Two of the four rotors on a 137 g toy quadcopter turn clockwise, seen from above, and each must lift 0.34 N in hover and about 0.55 N at 5,100 rpm, on roughly 5 mN·m. The propeller sits on a plastic post above a fixed collar; from the collar's top face, the post is 4.4 mm in diameter at 0.8 mm, tapers by 0.02 mm per mm, turns into a hexagon 3.6 mm across flats at 8.2 mm and ends at 11.2 mm, with a 1.7 mm screw down its axis whose head is 3.2 mm wide. The post is moulded in one with a gear, whose three gates lie on the post's top, 1.15 mm from the axis. Neighbouring shafts are 168 mm away and carry equal propellers, nothing may stand more than 25 mm above the collar, and crashes into furniture are normal. Users change it themselves and must not confuse it with the opposite hand: the arms that take this one have a single raised pip on their underside, the others two. 200,000 a year.

A blade that hits a table leg should bend and spring back, so the material is polypropylene, moulded in one piece with the hub. The diameter is 162 mm, which leaves 6 mm to the next disc.

The two blades are widest near the root and taper to the tip. Their angle falls from about 19° at 18 mm radius to 7° at 74 mm, since the outer parts move faster. The greatest thickness falls from 1.6 mm at the hub to 0.7 mm at the tip, behind a round nose and ahead of a 0.3 mm trailing edge.

In the 8 mm hub each job has its own feature. A hexagonal socket takes the torque. Three small ribs take up the 0.2 mm play on the round post and centre the hub. The screw, its head sunk in a 4.6 mm well, only holds it down. The hub's foot clears the collar by 0.8 mm.

One raised pip on each blade marks the clockwise hand.

CAD program (CadQuery, mm):

```python
"""Propeller CW. It turns about the z axis, and the fixed collar's top face lies at z = 45."""

import math
import cadquery as cq

DRAFT = 0.8  # degrees, of the well for the screw's head
CLEAR_D = 2
PIP_D = 1.2
PIP_H = 0.3
BLADE_PIP_ROW = 2
PROP_R = 81
BLADE_ROWS = [(2.6, 2, 56, -2, 53.2, 1.8), (6, 3.6, 56.3, -2.9, 52.3, 1.7), (10, 5, 56.4, -5.1, 51.2, 1.5), (14, 5.9, 56.5, -9.8, 50.1, 1.3), (18, 6.4, 56.5, -12.3, 49.9, 1.25),
              (24, 6.7, 56.5, -12.2, 50.4, 1.2), (34, 6.5, 56.4, -10.9, 51.4, 1.1), (46, 5.7, 56, -9.2, 52.4, 1), (58, 4.5, 55.6, -7.7, 53.2, 0.95), (68, 3.2, 55.1, -6.6, 53.6, 0.9),
              (74, 2.1, 54.8, -6, 53.8, 0.85), (78, 0.9, 54.5, -5.5, 53.8, 0.8), (80, -0.4, 54.3, -4.8, 53.8, 0.8), (PROP_R, -2, 54.1, -3.8, 53.9, 0.75)]
BLADE_EDGE, BLADE_CAMBER = 0.3, 0.04  # thickness of the trailing edge, and camber as a share of the chord
HUB_D, HUB_FOOT_D, HUB_BOTTOM, HUB_WAIST, HUB_TOP = 8, 7.3, 45.8, 54, 60
HUB_WELL_D = 4.6
HUB_FLOOR, HUB_PLAY, HEX_PLAY, HUB_RELIEF = 1.2, 0.2, 0.15, 0.2  # the relief in the floor clears the gear's gates
GATE_D = 0.5
GATE_SUNK = 0.4
HUB_RECESS_D = 6.2
GEAR_GATE_R = 1.15
POST_D, POST_TAPER, POST_TOP, HEX_AF, HEX_L = 4.4, 0.01, 56.2, 3.6, 3  # the gear's hub goes on as the propeller's post; its diameter is that at the propeller's foot
RIB_R = 0.5
TAPER = math.tan(math.radians(DRAFT))


def turned(profile):
    """A profile (radius, z) revolved about the z axis."""
    return cq.Workplane("XZ").polyline(profile).close().revolve(360, (0, 0, 0), (0, 1, 0))


def post(d, tip, root, taper=TAPER):
    """A boss or core pin of diameter d at the height tip, which widens toward the height root."""
    return turned([(0, tip), (d / 2, tip), (d / 2 + taper * abs(root - tip), root), (0, root)])


def post_radius(z):
    return POST_D / 2 - POST_TAPER * (z - HUB_BOTTOM)


def aerofoil(row, hand, u):
    """A point of a blade's section: u is 0 at the round nose, and 1 or -1 above or below the trailing edge. It is thickest ahead of the middle."""
    r, lead, lead_z, trail, trail_z, thickness = row
    front, back = cq.Vector(r, hand * lead, lead_z), cq.Vector(r, hand * trail, trail_z)
    chord = (back - front).Length
    s, upright = u * u, chord / abs(lead - trail)
    camber = BLADE_CAMBER * chord * 4 * s * (1 - s)
    half = math.copysign(math.sqrt(1 - (1 - s) ** 4), u) * (thickness - (thickness - BLADE_EDGE) * s**4) / 2
    return front + (back - front) * s + cq.Vector(0, 0, camber + half * upright)


def blade(hand):
    steps = [k / 10 for k in range(-10, 11)]
    sections = []
    for row in BLADE_ROWS:
        points = [aerofoil(row, hand, u) for u in steps]
        sections.append(cq.Wire.assembleEdges([cq.Edge.makeSpline(points, parameters=steps), cq.Edge.makeLine(points[-1], points[0])]))
    return cq.Workplane(obj=cq.Solid.makeLoft(sections))


hand = -1

hub, floor, shoulder = HUB_D / 2, POST_TOP + HUB_FLOOR, POST_TOP - HEX_L + 0.3
prop = (
    cq.Workplane("XZ")
    .moveTo(0, HUB_BOTTOM)
    .lineTo(HUB_FOOT_D / 2, HUB_BOTTOM)
    .lineTo(hub - 0.05, HUB_WAIST - 4)
    .lineTo(hub, HUB_WAIST)
    .lineTo(hub - 0.05, HUB_TOP - 2.5)
    .threePointArc((hub - 0.35, HUB_TOP - 1.1), (HUB_WELL_D / 2 + 0.55, HUB_TOP))
    .lineTo(0, HUB_TOP)
    .close()
    .revolve(360, (0, 0, 0), (0, 1, 0))
)

at = aerofoil(BLADE_ROWS[BLADE_PIP_ROW], hand, 0.55)
pip = post(PIP_D, at.z + PIP_H, at.z - 0.8, 0.1).rotate((0, 0, 0), (0, 0, 1), 90 * hand).translate((at.x, at.y, 0))
wing = blade(hand)
for tool in (wing, pip):
    for angle in (0, 180):
        prop = prop.union(tool.rotate((0, 0, 0), (0, 0, 1), angle))

# well for the screw's head
prop = prop.cut(post(HUB_WELL_D, floor, HUB_TOP + 1)).cut(post(CLEAR_D, POST_TOP - 1, floor + 1, 0))

# a recess for the propeller's own gates, then bore and hexagon for the gear's post
sunk = HUB_BOTTOM + GATE_SUNK
prop = prop.cut(turned([
    (0, HUB_BOTTOM), (HUB_RECESS_D / 2, HUB_BOTTOM), (HUB_RECESS_D / 2 - 0.05, sunk),
    (post_radius(sunk) + HUB_PLAY / 2, sunk), (post_radius(shoulder) + HUB_PLAY / 2, shoulder), (0, shoulder),
]))
prop = prop.cut(cq.Workplane("XY", origin=(0, 0, POST_TOP)).polygon(6, (HEX_AF + HEX_PLAY) / math.cos(math.pi / 6)).extrude(-HEX_L))
prop = prop.cut(cq.Workplane("XY", origin=(0, 0, POST_TOP)).circle(GEAR_GATE_R + 0.6 * GATE_D).extrude(HUB_RELIEF, both=True))

# three ribs take up the bore's play and centre the hub on the post
rib = (
    turned([(0, 0), (RIB_R - 0.2, 0), (RIB_R, 1), (RIB_R, shoulder - sunk), (0, shoulder - sunk)])
    .rotate((0, 0, 0), (0, 1, 0), -math.degrees(POST_TAPER))
    .translate((post_radius(sunk + 0.2) + RIB_R, 0, sunk + 0.2))
)
for angle in (90, 210, 330):
    prop = prop.union(rib.rotate((0, 0, 0), (0, 0, 1), angle))

result = prop
```
